- Stands on a humanoid's pan servo and holds the servo that tilts the head. Datum: centre of the pan horn's top face.
- Pan horn: 22 mm across, four M2 threads on a 16 mm circle and a centre screw.
- Tilt servo: axis crosswise, 21 mm up. The case is 34 mm thick along that axis and runs 34 mm back. M2.5 tab holes on both faces lie 11 and 31 mm behind, 12.5 mm above and below the axis.
- Its leads leave through a 15 mm wide bay from 21 mm behind. Its own 22 mm horn turns on one side; on the other an idler pin, 11 mm across its flange, stands on the case on the same axis and carries the head's fork.
- The head's fork, 46 mm inside, swings round the outside.
- If the head is blocked in a fall, the tilt servo stalls at 2.83 N m.
- 12 a year.

The servo is held on both faces, so the bracket is an upright U. It is 34.3 mm inside; the 0.3 mm of clearance lets the case slip in without springing the cheeks. Outside it is 39.3 mm, which leaves room for screw heads within the head's 46 mm fork.

The cheeks stand behind the pan axis, and a rounded tongue runs forward over the horn. A stalled tilt servo bends that tongue where it is 28 mm wide: 2830 / (28 × 2.5² / 6) = 97 MPa. In 1.5 mm sheet it would be 270 MPa, beyond the 193 MPa yield of aluminium 5052-H32. So it is 2.5 mm.

An arc in the cheeks' front edge clears the tilt horn on one side and the idler pin on the other, and a notch at the rear leaves the lead bay open.

It is laser cut with two folds. The legs are taller than the gap between them, so the second fold needs a gooseneck punch. The four lower tab holes end only 2.15 mm above the bends, less than the sheet's thickness, and folding would pull them out of shape. They are cut as 2 mm pilots and drilled to 2.7 mm after folding.

The model, in OpenSCAD:

```openscad
// Neck bracket. From the pan horn.

$fn = 96;

heavy = 2.5;
corner_r = 2;
fork_play = 0.3;  // in a fork whose two cheeks are screwed to one servo case
through = 150;
m2_hole = 2.2;
m25_hole = 2.7;
servo_tail = 34;
servo_face = 17;
lug_rows = [11, 31];
lug_half = 12.5;
horn_circle = 16;
horn_pass_d = 23;
bay_start = 21;
bay_half = 7.5;
bay_r = 3;
pivot_hole = 7;
block_low = 6.5;
tilt_z = 21;
eps = 0.01;

front = block_low;
back = servo_tail + 1;
top = tilt_z + lug_half + 4;
half = servo_face + fork_play / 2 + heavy;

// Rounds the outer corners of a shape.
module rounded(r) {
    offset(r = r) offset(delta = -r) children();
}

// A block in x and z, open-ended at the top, with its two low corners rounded.
module trough(half, low, high, r) {
    hull() {
        for (side = [-1, 1])
            translate([side * (half - r), low + r]) circle(r);
        translate([-half, high - 1]) square([2 * half, 1]);
    }
}

// The section of the folded sheet, in x and z.
module strip() {
    difference() {
        trough(half, 0, top + 1, 2 * heavy);
        trough(half - heavy, heavy, top + 2, heavy);
    }
}

// The outline of the cheeks, in y and z; it runs on below the base.
module cheek() {
    difference() {
        rounded(corner_r)
            difference() {
                translate([front, -2 * corner_r])
                    square([back - front, top + 2 * corner_r]);
                translate([bay_start - 2, tilt_z - bay_half])
                    rounded(bay_r)
                        square([back + 5 - (bay_start - 2), 2 * bay_half]);
            }
        // clears the tilt horn and its screws' tips
        translate([0, tilt_z]) circle(d = horn_pass_d);
        for (row = lug_rows, across = [-lug_half, lug_half])
            translate([row, tilt_z + across]) circle(d = m25_hole);
    }
}

// The standard horn's face: four M2 on a circle of 16, round a pilot hole.
module horn_holes() {
    circle(d = pivot_hole);
    for (k = [0:3])
        rotate(90 * k) translate([horn_circle / 2, 0]) circle(d = m2_hole);
}

module fork() {
    intersection() {
        translate([0, back + 1, 0])
            rotate([90, 0, 0])
                linear_extrude(back - front + 2) strip();
        rotate([90, 0, 90])
            linear_extrude(through, center = true) cheek();
    }
}

module tongue() {
    linear_extrude(heavy)
        hull() {
            circle(12);
            translate([-14, front]) square([28, heavy]);
        }
}

difference() {
    union() {
        fork();
        tongue();
    }
    translate([0, 0, -eps])
        linear_extrude(heavy + 2 * eps) horn_holes();
}
```
